Each end of a permanent magnet rotor needs a ring that stops the magnets lengthwise and gives the balancer metal to remove.

Datum is the end face of the rotor's steel hub. From there a round seat, 15.05 mm across, runs 3 mm inward to the shoulder of the hub's square middle. The magnets end 0.1 mm beyond that shoulder. The magnets form a cylinder of 28 mm. A thin sleeve, 28.175 mm inside, is later slid over magnets and rings and glued to both. A further part may stand against the hub's end face, so nothing should project past it. At the rear this is the sensor hub, whose 28 mm flange stands 0.9 mm off the end face and covers the whole ring.

The ring must stay put at 3,820 rpm without glue on its seat, and must not draw the magnets' field away at their ends. The rotor takes two, which makes 1,600 a year.

Brass C360 is non-magnetic, so it does not short the field at the magnets' ends. It is also dense, so a small drilled hole removes a useful weight, and it turns and drills cleanly.

The ring is turned from bar: 28 mm outside, flush with the magnets so that the sleeve slides over both on an even glue line. The bore is 15 mm, a press of 0.05 mm on the seat. At 3 mm thick it fills the seat exactly and ends flush with the hub.

That leaves a flat face 5.9 mm wide for balancing holes. At the rear no drill reaches it through the 0.9 mm gap behind the sensor hub's flange, so the rotor must be balanced and drilled before the sensor hub is pressed on. All four edges have 0.3 mm chamfers, which lead it onto the seat and keep the sleeve from catching.

The part in CadQuery (millimetres):

```python
"""Balance ring. The holes that are drilled in it to balance each rotor are left off"""

import cadquery as cq

LEAD_IN = 0.3
RING_OD = 28
RING_BORE = 15
RING_T = 3

result = (
    cq.Workplane("XY")
    .circle(RING_OD / 2)
    .circle(RING_BORE / 2)
    .extrude(RING_T)
    .edges("%CIRCLE")
    .chamfer(LEAD_IN)
)
```
